A standing mirror cabinet rests on two legs, one at each side. This part is the foot under each leg's upright.

- The upright is a painted board, 52 mm front to back and 18 mm thick. Its square lower end is 112 mm above the floor, centred over the foot. The joint should look flush on both faces.
- The product may take 400 mm of floor, front to back.
- The loaded product weighs 105 N. At the point of tipping, all of it can bear on one end of one foot.
- The foot must not rock on a slightly uneven floor.
- It is joined to the upright for good in the factory.
- Dry rooms; 40,000 a year.

The joint at the crown governs. With all 105 N on a toe 167 mm from the middle, it sees 105 x 0.167 = 17.5 N m.

The foot is 18 mm MDF, routed from sheet and painted. It is 334 mm long and tapers from 35 mm high toes to a 52 mm crown that matches the upright. An arch 188 mm long and 33 mm high leaves two pads of 73 mm, so a bump under the middle does not rock it.

Two screw holes run up from the arch, 17 mm either side of the centre. Prying about the crown's far edge puts 17.5 / 0.043 = 407 N on one screw; its hold in the upright's end is to be tested. The 8.5 mm counterbores stop 35 mm below the crown, so a 70 mm screw has 35 mm left for the upright. Two 6 mm dowel holes between them locate the joint and add glue area. The face edges are eased 1 mm, except at the crown, where the joint must close flush.

The part in CadQuery (millimetres):

```python
"""Foot, lying flat: x runs front to back from the middle, y up from the floor. The places named _Y lie along x."""

import cadquery as cq

EDGE_R = 1  # eased edges of the boards
LEG_T = 18  # foot and upright
FOOT_L = 334
FOOT_H = 112
TOE_H = 35
ARCH_L = 188
ARCH_H = 33
UPRIGHT_W = 52
FOOT_SCREW_Y = (-17, 17)  # two pan-head screws from under the arch
FOOT_GRIP = 35  # wood between screw head and crown
FOOT_BORE, FOOT_HOLE = 8.5, 4.5  # flat-bottomed counterbore and through hole
FOOT_DOWEL_Y = (-6, 6)
FOOT_DOWEL_DEPTH = 21
DOWEL_D = 6

foot = (
    cq.Workplane("XY")
    .moveTo(ARCH_L / 2, 0)
    .lineTo(FOOT_L / 2, 0)
    .lineTo(FOOT_L / 2, TOE_H)
    .lineTo(UPRIGHT_W / 2, FOOT_H)
    .lineTo(-UPRIGHT_W / 2, FOOT_H)
    .lineTo(-FOOT_L / 2, TOE_H)
    .lineTo(-FOOT_L / 2, 0)
    .lineTo(-ARCH_L / 2, 0)
    .threePointArc((0, ARCH_H), (ARCH_L / 2, 0))
    .close()
    .extrude(-LEG_T)
    .edges("not(|Z or >Y)")
    .fillet(EDGE_R)
)
foot = (
    foot.copyWorkplane(cq.Workplane("XZ", origin=(0, 0, -LEG_T / 2)))
    .pushPoints([(y, 0) for y in FOOT_SCREW_Y])
    .cboreHole(FOOT_HOLE, FOOT_BORE, FOOT_H - FOOT_GRIP)
)
foot = (
    foot.copyWorkplane(cq.Workplane("ZX", origin=(0, FOOT_H, -LEG_T / 2)))
    .pushPoints([(0, y) for y in FOOT_DOWEL_Y])
    .hole(DOWEL_D, FOOT_DOWEL_DEPTH)
)

result = foot
```
